- A toothed belt returns over a free-running pulley behind the frame of a bench-top machine; this part carries that pulley.
- Datum: the rear face of a level, 20 mm slotted arm (M5 nuts), on its centre line, in the belt's plane. x outward along the arm, which is to the left seen from the front, y backward, z up. The arm ends at x = +17, flush with the rear face of an outer post.
- Pulley: 8 mm wide, 18 mm flanges, on an M5 bolt along x, with a 6 mm spacer on its inward side. Axis at y = 28.5, z = 33.2.
- The belt runs forward and needs about 3 mm of adjustment.
- Keep clear: at the end of its stroke, a moving plate reaches y = 16.5 between z = 31.5 and 40, outward from x = −11.
- Pull: 24 N, from 12 N in each strand; 74 N at worst, with the drive motor's full 37 N in both strands.
- Dry room; 5 a year.

Pulley and spacer put the supporting face at x = −10, square to the arm. A single angle in 2.28 mm 5052-H32, laser-cut and bent once, reaches it.

The foot is as high as the arm, 20 mm, and takes two M5 screws at x = +1 and +12. Its end laps 3 mm onto the outer post.

The web can't rise straight up, because the moving plate comes to y = 16.5 at that height. So near the arm it stops at z = 20, and only from y = 18.5 does it climb to the pulley, which leaves 2 mm. Round the axle it is 20 mm wide. The bolt hole is a 5.5 mm slot, 3 mm between centres, along the belt for tightening.

The belt pulls 11 mm from the web's middle. At 74 N that makes 814 N·mm, and about 47 MPa in the 20 mm bend. Its height adds a twist of 74 x 33 = 2,440 N·mm, about 70 MPa in shear. Together they equal about 130 MPa in tension, below the yield of about 190. The piece is tumbled and anodised black.

CAD program (FreeCAD, mm):

```python
"""Y idler bracket. The origin is the bend's outer corner, on the arm's rear face at mid-height, 12.28 inward of the belt's plane.
x runs outward, y up and z backward."""

import math
import FreeCAD as App
import Part
from FreeCAD import Vector

BACK, UP = Vector(0, 1, 0), Vector(0, 0, 1)
m5_clear = 5.5
sheet, bend_r = 2.28, 2.5  # thickness and inside bend radius
profile = 20
half = profile / 2
belt_t = 0.65
pulley_d = 12.22
idler_w = 8
spacer_l = 6
frame_d = 415
stub_z = 140
y_rail_x = 233
end_plate_top = 180
y_belt_z = end_plate_top - belt_t - pulley_d / 2
y_motor_y = 236
tension = 3
idler_web_x = y_rail_x - idler_w / 2 - spacer_l - sheet
idler_bracket_screws, idler_bracket_end, idler_bracket_rim = (234, 245), 253, 10


def outline(corners):
    """A face through corners (u, v) or (u, v, radius)."""
    points = [Vector(c[0], c[1], 0) for c in corners]
    arcs, ends = [], []
    for i, corner in enumerate(corners):
        p = points[i]
        if len(corner) == 2:
            arcs.append(None)
            ends.append((p, p))
            continue
        r = corner[2]
        to_last = (points[i - 1] - p).normalize()
        to_next = (points[(i + 1) % len(points)] - p).normalize()
        half_angle = to_last.getAngle(to_next) / 2
        setback = r / math.tan(half_angle)
        start, end = p + to_last * setback, p + to_next * setback
        middle = p + (to_last + to_next).normalize() * (r / math.sin(half_angle) - r)
        arcs.append(Part.Arc(start, middle, end).toShape())
        ends.append((start, end))
    edges = []
    for i, arc in enumerate(arcs):
        if arc:
            edges.append(arc)
        edges.append(Part.LineSegment(ends[i][1], ends[(i + 1) % len(ends)][0]).toShape())
    return Part.Face(Part.Wire(edges))


def slot(u, v, d, length):
    """A slot's face, with length between its centres along u."""
    r, a, b = d / 2, u - length / 2, u + length / 2
    return Part.Face(Part.Wire([
        Part.LineSegment(Vector(a, v - r, 0), Vector(b, v - r, 0)).toShape(),
        Part.Arc(Vector(b, v - r, 0), Vector(b + r, v, 0), Vector(b, v + r, 0)).toShape(),
        Part.LineSegment(Vector(b, v + r, 0), Vector(a, v + r, 0)).toShape(),
        Part.Arc(Vector(a, v + r, 0), Vector(a - r, v, 0), Vector(a, v - r, 0)).toShape(),
    ]))


bend_out = bend_r + sheet


def leg(corners, holes):
    """A flat leg with holes (u, v, d) and slots (u, v, d, length along u)."""
    shape = outline(corners).extrude(UP * sheet)
    for u, v, d, *length in holes:
        if length:
            shape = shape.cut(slot(u, v, d, length[0]).extrude(UP * sheet))
        else:
            shape = shape.cut(Part.makeCylinder(d / 2, sheet, Vector(u, v, 0)))
    return shape


def bent(foot, web, span):
    """Both legs are drawn from the bend's tangent line outward (u), along the bend (v)."""
    foot_plane = App.Placement(Vector(bend_out, 0, 0), App.Rotation())
    web_plane = App.Placement(Vector(sheet, 0, bend_out), App.Rotation(BACK, -90))
    edge = Part.Face(Part.makePolygon([
        Vector(bend_out, span[0], 0),
        Vector(bend_out, span[1], 0),
        Vector(bend_out, span[1], sheet),
        Vector(bend_out, span[0], sheet),
        Vector(bend_out, span[0], 0),
    ]))
    bend = edge.revolve(Vector(bend_out, 0, bend_out), BACK, 90)
    foot = foot.transformed(foot_plane.toMatrix())
    web = web.transformed(web_plane.toMatrix())
    return foot.fuse(bend).fuse(web).removeSplitter()


def tab(length, v0, v1, r=2):
    return [(0, v0), (length, v0, r), (length, v1, r), (0, v1)]


def y_idler_bracket_legs():
    u, v, rim = y_motor_y - frame_d / 2 - bend_out, y_belt_z - stub_z, idler_bracket_rim
    foot = leg(tab(idler_bracket_end - idler_web_x - bend_out, -half, half), [(x - idler_web_x - bend_out, 0, m5_clear) for x in idler_bracket_screws])
    web = leg([(0, -half), (u - half, -half, 3), (u + rim, v - rim, 3), (u + rim, v + rim, 3), (u - rim, v + rim, 3), (u - rim, profile, 3), (0, profile, 3)],
              [(u, v, m5_clear, tension)])
    return foot, web, (-half, half)


result = bent(*y_idler_bracket_legs())
Part.show(result)
```
